A crawler's swinging track arm needs a side plate that takes the swing torque, up to 45 Nm, from a hub and closes the inboard side against gravel. From the drive axis, the idler's axis lies 153.3 mm along the arm. The hub has a 50 mm pilot, six M4 threads on a 62 mm circle and a 92 mm flange outside the plate. Two spacer blocks take M3 screws at 45.7 and 107.7 mm along, 51 mm to either side. The idler's post takes two M3 screws, 4.5 mm either side of its axis, and its spring-loaded slider must be held back by a 2 mm wire at 144.3. A zinc anode takes an M5 screw midway. The track's inner face runs 60 mm from the line of the axes, and its rubber lips wipe a 45° edge, 2 mm high, that starts at 58. Sand must get out. Eight a year, in seawater.

The track's lips fix the outline: an oval of 58 mm radius round both axes, with a 2 mm bevel on the outer face. I cut it from 3 mm 6061-T6 and anodise it. That layer insulates, so the anode's screw gets a toothed washer that bites through it; otherwise the zinc wouldn't protect the plate.

Stress doesn't ask for more. Across the 50 mm hub hole the section has about 6,200 mm³, so 45 Nm makes 7 MPa. Each of the six hub screws carries 45/(6 × 0.031) = 242 N, which friction under the heads can hold. The 3 mm thickness also leaves 1 mm of straight edge under the bevel.

Sand leaves through six slots, 26 x 4 mm, on a radius of 50 mm. Their inner edges are at 48, just outside the hub flange's 46 mm radius, so the flange doesn't cover them, and at 4 mm wide they keep larger stones out. A 2.5 mm hole lets the wire reach the slider while the track goes on.

The part in OpenSCAD (millimetres):

```openscad
// Inner plate.

$fn = 96;

CLEAR_3 = 3.4;
CLEAR_4 = 4.5;
CLEAR_5 = 5.5;
WHEEL_D = 120;
BAND_T = 0.15;
PINS = 16;
BAND_HOLES = 29;
BAND_R = WHEEL_D / 2 + BAND_T / 2;
PIN_PITCH = 2 * PI * BAND_R / PINS;
WHEELBASE = (BAND_HOLES - PINS) / 2 * PIN_PITCH;
FLIPPER_R = 58;
FLIPPER_T = 3;
FLIPPER_BEVEL = 2;
BLOCK_SCREW_X = 31;
BLOCK_SCREW_Y = 51;
AXLE_SCREW = 4.5;
AXLE_W = 16;
AXLE_SET = 1;  // the idler can slide so far each way
COCKING_HOLE = 2.5;  // a 2 mm wire through the inner plate holds the slider back while the track goes on
WINDOWS = 6;  // sand leaves by them
WINDOW_SIZE = [26, 4];
WINDOW_R = 50;
HUB_D = 50;
HUB_CIRCLE = 62;
HUB_SCREWS = 6;
SIGNS = [-1, 1];
eps = 0.01;

module hole(d) {
    translate([0, 0, -eps])
        cylinder(d = d, h = FLIPPER_T + 2 * eps);
}

module circle_of(diameter, count) {
    for (k = [0 : count - 1])
        rotate(360 * k / count)
            translate([diameter / 2, 0, 0])
                children();
}

// Its outer face, with the bevel for the track's lip, is the top.
module oval_plate() {
    hull()
        for (x = [0, WHEELBASE])
            translate([x, 0, 0]) {
                cylinder(r = FLIPPER_R, h = FLIPPER_T - FLIPPER_BEVEL, $fn = 360);
                cylinder(r = FLIPPER_R - FLIPPER_BEVEL, h = FLIPPER_T, $fn = 360);
            }
}

module flipper_plate(seat, circle, count, screw) {
    difference() {
        oval_plate();
        hole(seat, $fn = 240);
        circle_of(circle, count)
            hole(screw);
        for (sx = SIGNS, sy = SIGNS)
            translate([WHEELBASE / 2 + sx * BLOCK_SCREW_X, sy * BLOCK_SCREW_Y, 0])
                hole(CLEAR_3);
        for (s = SIGNS)
            translate([WHEELBASE, s * AXLE_SCREW, 0])
                hole(CLEAR_3);
    }
}

module window() {
    hull()
        for (s = SIGNS)
            translate([0, s * (WINDOW_SIZE[0] - WINDOW_SIZE[1]) / 2, 0])
                hole(WINDOW_SIZE[1]);
}

difference() {
    flipper_plate(HUB_D, HUB_CIRCLE, HUB_SCREWS, CLEAR_4);
    circle_of(2 * WINDOW_R, WINDOWS)
        window();
    translate([WHEELBASE / 2, 0, 0])
        hole(CLEAR_5);
    translate([WHEELBASE - AXLE_W / 2 - AXLE_SET, 0, 0])
        hole(COCKING_HOLE);
}
```
